- Spaces the two decks of a small drone, with its top and bottom faces as the seats.
- Distance between decks: 35 mm.
- An M3 screw comes through each deck on the post's axis and enters it by 4.5 to 6 mm.
- At the tail, a soft antenna mount with 5.8 mm bores, 24 mm high, is pushed down over two of the posts and must grip them.
- Worst load: 35 N of compression on one post, when the deck's whole load rests on an end pair.
- Outdoor use; crashes are common and the upper deck comes off often for repairs.
- 16,000 a year.

At 16,000 a year the post should need little cutting. It is a length of 6 mm bright 6061-T6 bar, faced, drilled and tapped from each end, then anodised. The outside isn't turned, apart from 0.3 mm chamfers that also lead the antenna mount on.

The 6 mm diameter stretches the mount's 5.8 mm bores by 0.2 mm, which gives the grip. It also leaves 1.5 mm of wall round an M3 thread. The load is small: 35 N over 21 mm² is under 2 MPa.

Each thread is 8 mm deep, so the longest screw, at 6 mm, can't bottom before it clamps the deck. The tap drill runs 1.5 mm further. That leaves 16 mm of solid bar in the middle.

The part in build123d (millimetres):

```python
"""Standoff."""

from build123d import *

M3 = 3
M3_CORE = 2.5
TAP_ROOM = 1.5
STANDOFF_D, STANDOFF_L, STANDOFF_THREAD = 6, 35, 8
EDGE = 0.3  # lead-in chamfers
ON_FLOOR = (Align.CENTER, Align.CENTER, Align.MIN)

with BuildPart() as post:
    Cylinder(STANDOFF_D / 2, STANDOFF_L, align=ON_FLOOR)
    chamfer(post.edges().filter_by(GeomType.CIRCLE), EDGE)
    with Locations(Plane.XY.offset(STANDOFF_L), -Plane.XY):
        Hole(M3 / 2, STANDOFF_THREAD)
        Hole(M3_CORE / 2, STANDOFF_THREAD + TAP_ROOM)

result = post.part
```
